On the roof of a driverless truck stands a column that carries the control box and the navigation sensor. It must come off for transport, so it needs a foot.

Datum: the column's axis.

- The column is a square steel tube, 100 mm outside and 84 mm inside, 930 mm tall.
- The roof is a flat 10 mm plate with four M10 threads on a 145 mm square, and a 76 mm hole on the axis.
- About twenty cables rise through that hole into the tube, and must not chafe.
- Someone may pull at the column's head with 500 N.
- The screws are set from above, beside the standing tube.

60 a year, indoors.

A pull of 500 N at 930 mm makes 465 N·m at the foot. Across the 145 mm between screws that is 3.2 kN, or 1.6 kN for each of two.

The foot is a flat plate, 180 x 180 x 10 mm, laser-cut from S235 and welded to the tube. The screws stand 22.5 mm outside the tube's wall, so the plate bends with 3,200 × 22.5 = 72 N·m. On 180 × 10² / 6 = 3,000 mm³ this gives 24 MPa.

Four 11 mm holes match the roof's threads. Their centres lie 17.5 mm inside the edge, and heads of 17.5 mm still stand at least 23 mm clear of the tube's corners, enough for the weld and the key.

The middle hole is 76 mm, like the roof's, and smaller than the tube's inside, so the cables meet no step on their way up. But inside the tube they can lean on the hole's upper edge, which stands 4 mm proud of the tube's wall, and left sharp it could chafe them. So that edge is rounded to 1 mm, before the tube is welded on. The roof's designer is asked for the same 1 mm on the lower edge of the roof's hole, where the cables turn up into it. Corners are rounded to 12 mm.

The part in FreeCAD (millimetres):

```python
"""Column foot."""

import FreeCAD as App
import Part
from FreeCAD import Vector

SIDES = (-1, 1)


def corners_of(along, across, u=0.0, v=0.0):
    """Four places on a rectangle about (u, v)."""
    return [(u + a * along / 2, v + b * across / 2) for a in SIDES for b in SIDES]


CLEAR = {3: 3.4, 4: 4.5, 5: 5.5, 6: 6.6, 8: 9, 10: 11, 12: 13.5, 16: 17.5, 20: 22, 24: 26}
SKIN = 10
COLUMN_FOOT, COLUMN_SCREWS, COLUMN_BORE = 180, corners_of(145, 145), 76


def drill(piece, places, d):
    """Holes through the piece."""
    return piece.cut([Part.makeCylinder(d / 2, SKIN + 2, Vector(u, v, -1)) for u, v in places])


ORIGIN = [(0, 0)]

foot = Part.makeBox(COLUMN_FOOT, COLUMN_FOOT, SKIN, Vector(-COLUMN_FOOT / 2, -COLUMN_FOOT / 2, 0))
foot = foot.makeFillet(12, [e for e in foot.Edges if e.BoundBox.ZLength > SKIN / 2])
foot = drill(foot, ORIGIN, COLUMN_BORE)
foot = drill(foot, COLUMN_SCREWS, CLEAR[10])
mouth = [
    e for e in foot.Edges
    if isinstance(e.Curve, Part.Circle)
    and abs(e.Curve.Radius - COLUMN_BORE / 2) < 1e-6
    and abs(e.Curve.Center.z - SKIN) < 1e-6
]
foot = foot.makeFillet(1, mouth)  # the cables can lean on it inside the tube

result = foot
Part.show(result)
```
